A small suction fan needs its bladed disc. It must make about 3.3 kPa at 22,000 rpm with 14 mN·m at the shaft, turning anticlockwise seen from the motor.

Datum: the motor's axis; z = 0 is the upper face of the shroud, with z toward the motor.
- Shroud: a flat ring with a 29 mm eye, welded to the blades' edges at z 0. Its raised rim, 69.4 mm inside at the foot and 69.8 mm at the top, centres on the blades' tips.
- Inlet tube: 25 mm bore, 28 mm outside, ends at z 0 in the eye.
- Motor: 3.17 mm knurled shaft, reaching down to z 1. The motor's boss ends at z 8.5.
- Housing: 78 mm inside. Air leaves over the rim, toward the motor; fixed vanes begin at z 8.7.

The air is damp and can carry droplets, at 0 to 40 °C. The shaft is the only support. 50,000 a year.

Pressure comes from tip speed. At 22,000 rpm a blade radius of 34 mm gives 78 m/s, and 1.2 x 78² x 0.45 = 3.3 kPa. The disc is therefore 70 mm across.

Its own spin stresses the plain disc to about 1,360 x 80.6² x 0.84 = 7 MPa. Nylon with 30% glass bears that, even when damp. It is injection moulded, open on the shroud's side, so all blades draw straight.

Nine blades, 1.3 mm thick and 6 mm high, sweep backward by 56° from the eye to the rim. They have 0.75 mm fillets where they meet the 1.5 mm disc.

A hub tapers down into the eye and turns the air outward. Its blind bore is 6.5 mm long and 0.03 mm under the shaft's size; the shaft is pressed in to its floor, which sets the height. The disc's back stays 1 mm clear of the motor's boss. The finished rotor is balanced.

CAD program (CadQuery, mm):

```python
"""Impeller. z = 36 here is the brief's z = 0, the upper face of the shroud."""

import math
import cadquery as cq

DRAFT = 0.6  # degrees, on the blades
RIB_R = 0.75
FAN_SHAFT_D = 3.17
IMPELLER_R, EYE_R, BLADES, IMPELLER_Z = 35, 14.5, 9, (34.6, 36, 42, 43.5)  # 78 m/s at the blades' tips make 3.3 kPa


def slope(degrees):
    return math.tan(math.radians(degrees))


def turned(points):
    """An outline of (radius, z), revolved about z."""
    return cq.Workplane("XZ").polyline(points).close().revolve(360, (0, 0, 0), (0, 1, 0))


def polar(r, degrees):
    return r * math.cos(math.radians(degrees)), r * math.sin(math.radians(degrees))


def make_blade(root, tip):
    """Backward-curved blades."""
    return (
        cq.Workplane("XY", origin=(0, 0, root))
        .moveTo(*polar(EYE_R + 1, 0))
        .threePointArc(polar(24.5, -32), polar(IMPELLER_R - 1, -56))
        .offset2D(1.3 / 2)
        .extrude(tip - root, taper=DRAFT)
    )


def make_impeller():
    """The shaft is pressed in to the floor of its bore. The rotor is then balanced; the dimples of that are left out"""
    _, low, disc, top = IMPELLER_Z
    p = turned([(0, low - 0.3), (2.4, low - 0.3), (3.3, low + 1), (3.6, disc - 1), (4.6, disc), (IMPELLER_R + 2, disc), (IMPELLER_R + 2, top), (0, top)])
    blade = make_blade(disc, low)
    for i in range(BLADES):
        p = p.union(blade.rotate((0, 0, 0), (0, 0, 1), i * 360 / BLADES))

    # the roots of the blades and of the hub, without the disc's rim
    reach = IMPELLER_R + 1
    roots = cq.selectors.BoxSelector((-reach, -reach, disc - 0.1), (reach, reach, disc + 0.1), boundingbox=True)
    p = p.edges(roots).fillet(RIB_R)
    rim = cq.Workplane("XY", origin=(0, 0, low - 1)).circle(IMPELLER_R).extrude(top - low + 1)
    p = p.intersect(rim)  # the fillets run out at the rim

    # the shaft's bore, with a 30 degree chamfer at its mouth
    r = (FAN_SHAFT_D - 0.03) / 2
    return p.cut(turned([(0, low + 1), (r, low + 1), (r, top - 0.6), (r + 0.6 * slope(30), top), (0, top)]))


result = make_impeller()
```
